Please design the floor panel of a tall flat-pack cabinet. Measure x from the centre and y back from the front edge. The body's outside is x ±550, y 0 to 400.

On top stand two sides and a centre divider. Their cam bolts screw into your panel (11 mm of thread, 5 mm hole) at x ±534 and x 2, y 88 and 344. Their 8 mm dowels stick out 11.5 mm at the same x, y 120 and 312. A back sheet, 4 mm thick and 1,062 wide with its front face at y 381, has to be held along its foot, which reaches 7 mm below your top face.

Underneath are four legs at x ±495, y 55 and 345. An M6 x 60 bolt drops through you into each; its nut is 25 mm below your underside and the leg is bored 40 deep. M6 bolts also come up 13 mm into you at x ±165, same y. The loaded cabinet weighs up to 175 kg. The ends are on view, and the paint must show wood grain. 800 a year.

The panel has to take fixings from both faces, so thickness comes first. At 25 mm, the 12 mm bores for bolts and dowels leave 13 mm below them. A 60 mm leg bolt then reaches 35 mm into the leg: 10 past the nut's axis and 5 short of the bore's floor.

I use ash-veneered MDF, sawn, edged with ash band on the front and both ends, routed and bored. It measures 1,100 x 400 mm with the bands. It stays flat, and the veneer gives the grain on the faces, as the bands do on the edges, where bare MDF would show none.

The back sits in a groove 4.8 mm wide and 8 deep, with 1 mm left under its foot so that the sides can seat fully. The groove is stopped 16.6 mm from each end, where it would otherwise show.

The legs get 7 mm through holes. At the four apron bolts, 9 mm holes take screw-in M6 inserts, since a thread cut in MDF would strip.

CAD program (OpenSCAD, mm):

```openscad
// Bottom.

$fn = 96;

WIDTH = 1100;
DEPTH = 400;
FRAME = 25; // sides, corners, top and bottom
DIVIDER_T = 22;
BACK_Y = 381;
// for the back
GROOVE_W = 4.8;
GROOVE_D = 8;
GROOVE_PLAY = 2;
LEG_INSET = 55;
BASE_BOLT_X = [-165, 165]; // up through the long aprons; one more goes down through the bottom into each leg
BASE_BOLT_HOLE = 7;
CAM_AXIS = 9;
BOLT_PILOT = 5;
CAM_Y = [88, 344];
DOWEL_Y = [120, 312];
DOWEL_D = 8;
FACE_BORE = 12;
INSERT_PILOT = 9;
INNER = WIDTH / 2 - FRAME;
BACK_W = 2 * (INNER + GROOVE_D - GROOVE_PLAY);
LEG_X = WIDTH / 2 - LEG_INSET;
LEG_Y = [LEG_INSET, DEPTH - LEG_INSET];

FOOT = [-(INNER + CAM_AXIS), INNER + CAM_AXIS];
DIVIDER_FOOT = DIVIDER_T / 2 - CAM_AXIS;
SEAMS = [FOOT[0], FOOT[1], DIVIDER_FOOT];

eps = 0.01;

// holes down from the top face, at every crossing of xs and ys
module holes(xs, ys, d, depth) {
    for (x = xs, y = ys)
        translate([x, y, FRAME - depth])
            cylinder(d = d, h = depth + eps);
}

module bottom() {
    difference() {
        translate([-WIDTH / 2, 0, 0])
            cube([WIDTH, DEPTH, FRAME]);

        // stopped groove
        translate([0, BACK_Y + GROOVE_W / 2, FRAME - GROOVE_D])
            linear_extrude(GROOVE_D + eps)
                hull()
                    for (x = [-BACK_W / 2, BACK_W / 2])
                        translate([x, 0])
                            circle(d = GROOVE_W);

        holes(SEAMS, CAM_Y, BOLT_PILOT, FACE_BORE);
        holes(SEAMS, DOWEL_Y, DOWEL_D, FACE_BORE);
        holes(BASE_BOLT_X, LEG_Y, INSERT_PILOT, FRAME + eps);
        holes([-LEG_X, LEG_X], LEG_Y, BASE_BOLT_HOLE, FRAME + eps);
    }
}

bottom();
```
